Two bass shakers must be felt through a simulator seat. They hang under it on this part, which presses them up against it. The datum is the middle of the stud pattern: x across, y forward.

- Six M4 studs point down from two flanges, at x = ±164 and y = −120, 0, 120. The part hangs against the flanges' undersides.
- The seat's underside is 2.5 mm above those undersides. A rubber bumper 4 mm high sits over each shaker.
- Shakers: 0.65 kg each, centred at x = ±70, y = −2.5, with four M4 screws on an 80 mm square.
- Seat screws with 16 mm washers stand at x = ±172.5, y = ±152.5; keep clear of them.
- Room: 360 mm by 465 mm.
- Each bumper should press with roughly 50 to 120 N. One a year.

The bumpers are 1.5 mm higher than their room, so a plate that bends can supply the pressure itself, with no separate springs. Sheet of 2 mm aluminium, held only along its two sides, should press with about 85 N; that is an estimate to be tested. Stiffness goes with the cube of thickness, so 3 mm would press 3.4 times as hard, well over the limit.

The plate is 344 × 405 mm. At each seat screw a notch of 12 mm radius leaves 4 mm round the washer. Six 70 mm windows ahead of and behind the shakers take out weight.

Everything is in one plane, so the laser cuts it complete, with 4.5 mm holes for the studs and the shakers' screws.

The model, in OpenSCAD:

```openscad
// Shaker plate. Notches keep it out from under the seat's screws. The middle of the stud pattern lies at x = 0, y = -127.5; the underside is z = 0.

$fn = 96;

SIDES = [-1, 1];
PITCH = 50;
CLEAR_4 = 4.5;  // clearance hole for M4
SHEET = 2;
CORNER_R = 2;
SUPPORT_Y = -360;
SUPPORT = 465;
SEAT_FIX = 345;  // M8 seat fixings
SEAT_SCREWS = [-280, 25];
SHAKER_PLATE = [344, 405];
SHAKER_AT = [70, -130];
SHAKER_HOLES = 80;
SHAKER_STUDS = [328, 240];  // six studs in the supports' top flanges carry the plate
SHAKER_NOTCH = 24;
SHAKER_WINDOW = 70;
SHAKER_WINDOW_ROWS = [-245, -15];

function mirrored(places) = [for (p = places, side = SIDES) [side * p[0], p[1]]];

function grid(width, height) = [for (i = SIDES, j = SIDES) [i * width / 2, j * height / 2]];

module holes(d, places) {
    for (p = places)
        translate(p)
            circle(d = d);
}

// A rectangle with rounded corners.
module rectangle(x0, x1, y0, y1, radius = CORNER_R) {
    offset(r = radius)
        offset(delta = -radius)
            translate([x0, y0])
                square([x1 - x0, y1 - y0]);
}

SUPPORT_MID = SUPPORT_Y + SUPPORT / 2;
SHAKER_STUD_ROWS = [for (k = [-1, 0, 1]) k * SHAKER_STUDS[1] / 2];
SHAKER_FIXINGS = mirrored([for (y = SHAKER_STUD_ROWS) [SHAKER_STUDS[0] / 2, SUPPORT_MID + y]]);
SHAKER_SCREWS = [for (side = SIDES, p = grid(SHAKER_HOLES, SHAKER_HOLES)) [side * SHAKER_AT[0] + p[0], SHAKER_AT[1] + p[1]]];
SEAT_FIXINGS = mirrored([for (y = SEAT_SCREWS) [SEAT_FIX / 2, y]]);

rear = SUPPORT_Y + CORNER_R;

linear_extrude(height = SHEET)
    difference() {
        rectangle(-SHAKER_PLATE[0] / 2, SHAKER_PLATE[0] / 2, rear, rear + SHAKER_PLATE[1]);
        holes(SHAKER_NOTCH, SEAT_FIXINGS);
        holes(CLEAR_4, concat(SHAKER_SCREWS, SHAKER_FIXINGS));
        holes(SHAKER_WINDOW, [for (x = [-2 * PITCH, 0, 2 * PITCH], y = SHAKER_WINDOW_ROWS) [x, y]]);
    }
```
